A drone's stabiliser spans the 1,106 mm between two fins. Its symmetrical section has a chord of 165 mm and is about 18 mm deep. This part is its underside, which meets the upper side in the chord plane.

Printed stubs on the fins reach 30 mm into each end, and ribs and spars inside carry the bending. The elevator is 1,050 mm long and centred. Its hinge lies 46 mm ahead of the trailing edge, its nose has a radius of 5.2 mm, and it swings 25 degrees each way.

A servo behind a flush cover is reached from below. The cover spans from 42 mm right to 6 mm left of the centreline and measures 47 mm along the chord, centred 47 mm ahead of the hinge. The elevator's horn hangs down on the centreline. Surfaces reach 60 °C in the sun. One is needed per aircraft, 30 a year.

This is a long, shallow shell with one section from end to end. I vacuum-form it from PC-ABS in a hollow tool, so the outside takes the tool's shape, and then rout the openings. The wall is 0.9 mm, since ribs and spars inside take the bending. The rim lies in the chord plane, so the part lifts straight out of the tool.

The elevator's opening is 1,052 mm long, 1 mm free at each end. It leaves 27 mm of full chord beside each fin, where the printed stubs back the skin, but for its last 60 mm. Its front edge stops 4.5 mm ahead of the hinge. There the skin still clears the elevator's round nose by more than 1.5 mm at every angle.

The servo's opening is 49 x 48 mm, 0.5 mm larger than the cover on each side. A notch 7 mm wide runs forward from the elevator's opening on the centreline and gives the horn room to swing.

The model, in FreeCAD:

```python
"""Stabiliser lower skin.

x runs to the left from the centreline, y aft, and z up from the chord plane.
The leading edge lies at y = 1825, the elevator's hinge at y = 1944 and the trailing edge at y = 1990.
"""

import math
import FreeCAD as App
import Part
from FreeCAD import Vector

BOND = 0.15  # glue line between bonded pieces
SEAM = 0.5  # gap at a transport joint or round a hatch
BOOM_X = 625
BOOM_Z = 376
FIN_LEAN = 3
CORNER_P = 602
CORNER_R = 60
STAB_LE = 1825
STAB_TE = 1990
CORNER_TURN = math.radians(90 - FIN_LEAN)
STAB_X = BOOM_X - (CORNER_P - BOOM_Z) * math.cos(CORNER_TURN) - CORNER_R * math.sin(CORNER_TURN)
TAIL_FOIL = (0.165, 0.11, 0.14)
TAIL_WALL = 0.9
END_GAP = 1
ELEVATOR = dict(span=1050, chord=46)
ELEVATOR_Y = STAB_TE - ELEVATOR["chord"]
COVE = 4.5
LINK = 38
SERVO_T = 10
SERVO_OFF = 9
COVER_W, COVER_X0, COVER_X1, COVER_T = 47, -42, 6, 1.2


def curve(points):
    spline = Part.BSplineCurve()
    spline.interpolate(Points=points, Parameters=[float(k) for k in range(len(points))])
    return spline.toShape()


def height(y, side):
    """Of the upper (1) or lower (-1) surface."""
    u, (a, b, c) = max((y - STAB_LE) / (STAB_TE - STAB_LE), 0), TAIL_FOIL
    weight = a * (1 - u) ** 2 + 2 * b * u * (1 - u) + c * u * u
    return side * ((STAB_TE - STAB_LE) * math.sqrt(u) * (1 - u) * weight + TAIL_WALL * u)


def run(side):
    ys = [STAB_LE + (STAB_TE - STAB_LE) * (k / 14) ** 2 for k in range(15)]
    return [(y, height(y, side)) for y in ys]


def lining(side, wall):
    """Points of a skin's inner face, from the leading edge aft."""
    outer = run(side)
    inner = [(outer[0][0] + wall, 0)]
    for y, h in outer[1:-1]:
        slope = abs(height(y + 0.05, side) - h) * 20 * (y < outer[8][0])
        inner.append((y + wall * slope / math.hypot(1, slope), h - side * wall / math.hypot(1, slope)))
    return [*inner, (outer[-1][0], 0)]


def section(x, side):
    """A skin's closed profile at x, whose rim lies in the chord plane."""
    outer = [Vector(x, y, h) for y, h in run(side)]
    inner = [Vector(x, y, h) for y, h in lining(side, TAIL_WALL)][::-1]
    return Part.Wire([
        curve(outer),
        Part.LineSegment(outer[-1], inner[0]).toShape(),
        curve(inner),
        Part.LineSegment(inner[-1], outer[0]).toShape(),
    ])


def opening(x0, x1, y0, y1, r):
    """A cutter for a rounded opening, upright through the skin."""
    box = Part.makeBox(x1 - x0, y1 - y0, 240, Vector(x0, y0, -120))
    return box.makeFillet(r, [e for e in box.Edges if e.BoundBox.ZLength > 200])


COVER_Y = -LINK - SERVO_OFF

# The servo's frame is tipped about the hinge line so that the cover lies flush in the skin
depth = height(ELEVATOR_Y + COVER_Y, 1) + BOND
tip = math.asin((depth - SERVO_T / 2 - COVER_T) / -COVER_Y)
cover_mid = ELEVATOR_Y + COVER_Y * math.cos(tip) + SERVO_T / 2 * math.sin(tip)

STAB_HALF = STAB_X - 2 * BOND
half = ELEVATOR["span"] / 2 + END_GAP

side = -1

skin = Part.makeLoft([section(x, side) for x in (-STAB_HALF, 0, STAB_HALF)], True)

servo_cover = opening(COVER_X0 - SEAM, COVER_X1 + SEAM, cover_mid - COVER_W / 2 - SEAM, cover_mid + COVER_W / 2 + SEAM, 3)
horn_notch = opening(-3.5, 3.5, ELEVATOR_Y - 10, ELEVATOR_Y + 3, 2)
elevator = opening(-half, half, ELEVATOR_Y - COVE, STAB_TE + 6, 1.6)

result = skin.cut([servo_cover, horn_notch, elevator])
Part.show(result)
```
